The head of a tractor's tiller is a shell in two halves, parted on the plane y = 0 through the tiller's axis. This is the half that faces the rider. Heights are from the floor, in mm.

- Half-widths of the front half at the parting: 43 at 1240, 58 at 1290, 89 at 1335, 93 at 1350, 87 at 1363, 54 at 1391, 44 at 1450, 40 at 1486, with a smooth curve between.
- It closes round a 50 × 40 stem at 1240, and a 28 mm handlebar that crosses at 1288 and rises at 14° beyond x = ±40.
- A 10 mm throttle shaft crosses at 1436; its sensor reaches 17 behind the parting.
- A switch pad on top reaches y = 44. Its neck is 40 × 12, with a 46 × 16 flange 5 thick below, starting 3 under the top.
- The front half has pilot holes for 3.9 × 19 tapping screws at (±62, 1350) and (±26, 1322).
- The handlebar takes the rider's weight, not the shell.
- 150 a year.

A shell with a curved skin, inner posts and half-holes on four sides would need a costly mould for 150 pieces a year. Printed in PA12 powder it needs no tool and no draft, and it is dyed afterwards.

The wall is 3 mm. The back bulges to about 44 mm, level with the switch pad above. The handlebar passes through a 28.3 mm channel, 0.15 mm clear all round. The throttle shaft has a 12 mm opening.

Four 14 mm posts meet the front half. Screws enter from this side through 9.5 mm wells and bear on 5 mm of nylon, which leaves 14 mm of each screw for the front half. At the top, a groove with 0.3 mm of play closes round the switch's neck and flange, so the switch needs no screws of its own.

The model, in FreeCAD:

```python
"""Head back."""

from math import cos, hypot, radians, sin

import FreeCAD as App
import Part
from FreeCAD import Vector


def both(*spots):
    return [(side * x, y) for x, y in spots for side in SIDES]


SIDES = (1, -1)
CLEAR = {4: 4.5}  # ISO 273 medium
ARM_D = 28
ARM_R = 55
STEM = (50, 40)
STEM_WALL = 4
STEM_TOP_Z = 1264
STEM_CAP_T = 10
BAR_Z = STEM_TOP_Z + STEM_CAP_T + ARM_D / 2
BAR_FEEDS = (40, 110)
BAR_BEND = 14
HEAD = [(1240, 42, -38, 36, 18), (1290, 56, -38, 38, 22), (1335, 92, -36, 38, 26), (1363, 96, -34, 38, 26), (1391, 46, -32, 40, 16), (1450, 44, -26, 44, 14), (1486, 40, -14, 44, 12)]
SHELL_WALL, HEAD_SCREWS = 3, both((62, 1350), (26, 1322))
WING_Z = 1436
SWITCH_NECK, SWITCH_FLANGE, SWITCH_PLAY = (40, 12), (46, 16), 0.3  # the head's halves close in the groove of the belly switch


def rounded_rectangle(w, h, radius, y, z):
    """A level wire around (0, y, z), its corners rounded."""
    u, v = w / 2 - radius, h / 2 - radius
    corners = [(-u, -v, 180), (u, -v, 270), (u, v, 0), (-u, v, 90)]
    arcs = [Part.makeCircle(radius, Vector(cx, y + cy, z), Vector(0, 0, 1), a, a + 90) for cx, cy, a in corners]
    edges = []
    for arc, following in zip(arcs, arcs[1:] + arcs[:1]):
        edges += [arc, Part.makeLine(arc.valueAt(arc.LastParameter), following.valueAt(following.FirstParameter))]
    return Part.Wire(edges)


def rods(spots, d, start, end):
    """Cylinders along y, between two levels of y."""
    return [Part.makeCylinder(d / 2, end - start, Vector(x, start, z), Vector(0, 1, 0)) for x, z in spots]


def block(w, h, start, end):
    """A box centred on the z axis, between two levels of z."""
    return Part.makeBox(w, h, end - start, Vector(-w / 2, -h / 2, start))


def blended(line, x, blend):
    """The value of a polyline at x, its kinks blended."""
    def straight(u):
        u = min(max(u, line[0][0]), line[-1][0])
        return next(a[1] + (b[1] - a[1]) * (u - a[0]) / (b[0] - a[0]) for a, b in zip(line, line[1:]) if u <= b[0])
    return sum(straight(x + blend * k / 4) for k in range(-4, 5)) / 9


def handlebar(d):
    """The stretch of the handlebar that runs through the head."""
    def on_bend(side, angle):
        a = radians(angle)
        return Vector(side * (BAR_FEEDS[0] + ARM_R * sin(a)), 0, BAR_Z + ARM_R * (1 - cos(a)))

    def tip(side):
        a = radians(BAR_BEND)
        return on_bend(side, BAR_BEND) + Vector(side * BAR_FEEDS[1] * cos(a), 0, BAR_FEEDS[1] * sin(a))

    path = Part.Wire([
        Part.makeLine(tip(-1), on_bend(-1, BAR_BEND)),
        Part.Arc(on_bend(-1, BAR_BEND), on_bend(-1, BAR_BEND / 2), on_bend(-1, 0)).toShape(),
        Part.makeLine(on_bend(-1, 0), on_bend(1, 0)),
        Part.Arc(on_bend(1, 0), on_bend(1, BAR_BEND / 2), on_bend(1, BAR_BEND)).toShape(),
        Part.makeLine(on_bend(1, BAR_BEND), tip(1)),
    ])
    profile = Part.Wire([Part.makeCircle(d / 2, tip(-1), on_bend(-1, BAR_BEND) - tip(-1))])
    return path.makePipeShell([profile], True, False)


def shell_body(rows, wall=0, ends=0):
    """A loft through blended rows, one wall inside the skin; ends moves its two ends in."""
    low, high = rows[0][0] + ends, rows[-1][0] - ends

    def size(column, z):
        return blended([(row[0], row[column]) for row in rows], z, 16)

    sections = []
    for k in range(21):
        z = low + (high - low) * k / 20
        half, front, back = (size(c, z) - way * wall * hypot(1, size(c, z + 0.5) - size(c, z - 0.5)) for c, way in ((1, 1), (2, -1), (3, 1)))
        sections.append(rounded_rectangle(2 * half, back - front, size(4, z) - wall, (front + back) / 2, z))
    return Part.makeLoft(sections, True, False, False, 8)


# the hollow shell, with bosses for the screws
cavity = shell_body(HEAD, SHELL_WALL, SHELL_WALL)
for boss in rods(HEAD_SCREWS, 14, -60, 60):
    cavity = cavity.cut(boss)
head = shell_body(HEAD).cut(cavity)

# stem, belly switch and handlebar
stem = rounded_rectangle(STEM[0] + 0.4, STEM[1] + 0.4, 2 * STEM_WALL, 0, HEAD[0][0] - 1)
head = head.cut(Part.Face(stem).extrude(Vector(0, 0, 6)))
for (wide, deep), top in ((SWITCH_NECK, 1), (SWITCH_FLANGE, SWITCH_PLAY - SHELL_WALL)):
    head = head.cut(block(wide + 2 * SWITCH_PLAY, deep + 2 * SWITCH_PLAY, HEAD[-1][0] - 5, HEAD[-1][0] + top))
head = head.cut(handlebar(ARM_D + 0.3))

# throttle shaft and head screws
head = head.cut(Part.makeCylinder(6, 120, Vector(-60, 0, WING_Z), Vector(1, 0, 0)))
for hole in rods(HEAD_SCREWS, CLEAR[4], -60, 60) + rods(HEAD_SCREWS, 9.5, 5, 60):
    head = head.cut(hole)

# the back half
result = head.common(Part.makeBox(240, 80, 300, Vector(-120, 0, 1210))).removeSplitter()
Part.show(result)
```
